- Covers an inspection robot between its broad base and its slim torso; the same piece serves front and rear.
- Datum: floor under the robot's middle; y to the rear, z up. Sizes are for the front.
- Below: the base cover ends at z = 297. Its outline there has its nose at y = -285, radius 311, and is 508 wide at y = -121.
- Above: a trim strip lies on the skirt's upper edge at z = 588. The torso's outline there has its nose at y = -208, radius 270, and is 390 wide at y = -121.
- Sides: the side covers begin at y = -120.
- Gaps to base and side covers: 1, even all along.
- Inside, equipment reaches y = -166, and y = -206 below z = 332.
- It carries only itself and the trim, and takes knocks from feet and trolleys.
- 200 a year.

Two outlines of different size have to be joined by one smooth surface, about 500 wide, 200 times a year. That suits vacuum forming: ABS sheet of 5 mm, which draws down to a mean of 2.7, trimmed and painted white.

The surface leaves the torso upright and curves out ever faster toward the base. So most of the flare lies low. That leaves less room behind the upper part than a straight slope would, but enough: at the upper edge the inside lies at y = -205 in the middle and at y = -186 where x = 100, and the equipment ends at y = -166.

The piece is drawn along y. Its flanks still lean 8 degrees or more at the open edge, and nothing curls back, so it leaves the tool freely.

The outer face is the true one; the wall's scatter falls on the inside. That keeps the seams even. The trimmed edges lie at z = 298 and y = -121, 1 mm from the neighbours. The upper edge at z = 588 takes the trim.

There are no holes. Bosses are bonded to the inside, so no screw shows.

The part in FreeCAD (millimetres):

```python
"""Skirt."""

import math
import FreeCAD as App
import Part
from FreeCAD import Vector

SEAM = 1
SKIRT_WALL = 2.7  # the mean wall that the 5 mm stock ABS sheet draws down to
RING_Z = 297
SIDE_SEAM_Y = 120
RING_PLAN = (285, 311, 42, 42, 32, 14)
WAIST_PLAN = (208, 270, 44.5, 42, 2, 14)
FLANK_ANGLE = 15
SKIRT_FLARE = 2.8
TRIM_Z = 588


def polar(r, degrees):
    return r * math.cos(math.radians(degrees)), r * math.sin(math.radians(degrees))


def between(x=(-400, 400), y=(-400, 400), z=(-400, 1800)):
    """All that lies between these planes."""
    return Part.makeBox(x[1] - x[0], y[1] - y[0], z[1] - z[0], Vector(x[0], y[0], z[0]))


def plan(sizes, inset=0, z=0):
    """The closed outline of the body at one height."""
    nose, nose_r, bow, hollow_r, hollow, corner_r = sizes
    point, heading, quarter = Vector(0, inset - nose, z), 0, []
    for r, turn in ((nose_r - inset, bow), (-hollow_r - inset, -hollow), (corner_r - inset, 90 - FLANK_ANGLE - bow + hollow), (None, FLANK_ANGLE)):
        r = r or -point.y / polar(1, turn)[1]
        centre = point + Vector(*polar(r, heading + 90))
        quarter += [centre + Vector(*polar(r, heading - 90 + turn * k / 2)) for k in (1, 2)]
        point, heading = quarter[-1], heading + turn
    right = quarter[1:-2] + quarter[-1:] + [Vector(p.x, -p.y, z) for p in quarter[-3:0:-1]] + [Vector(0, nose - inset, z)]
    points = right + [Vector(-p.x, -p.y, z) for p in right] + right[:1]
    return Part.Wire([Part.Arc(*points[k:k + 3]).toShape() for k in range(0, len(points) - 1, 2)])


def blend(z0, z1, plan0, plan1, power, inset, rows, past=0):
    """A body that leaves the upright plan0 at z0 and curves to plan1 at z1; past: further rows beyond it."""
    sections, steepest = [], abs((plan1[0] - plan0[0]) / (z1 - z0)) * power
    for k in range(rows + past + 1):
        t = k / rows
        sizes = [a + (b - a) * t ** power for a, b in zip(plan0, plan1)]
        sections.append(plan(sizes, inset * math.hypot(1, steepest * t ** (power - 1)), z0 + (z1 - z0) * t))
    return Part.makeLoft(sections, True, False, False, 8)


def flare(inset):
    return blend(TRIM_Z, RING_Z, WAIST_PLAN, RING_PLAN, SKIRT_FLARE, inset, 14, past=1)


def cover(body, room, wall):
    """The wall of a body, within a room."""
    return body(0).common(room).cut(body(wall))


SKIRT_ROOM = between(y=(-400, -SIDE_SEAM_Y - SEAM), z=(RING_Z + SEAM, TRIM_Z))


def make_skirt():
    return cover(flare, SKIRT_ROOM, SKIRT_WALL)


result = make_skirt()
Part.show(result)
```
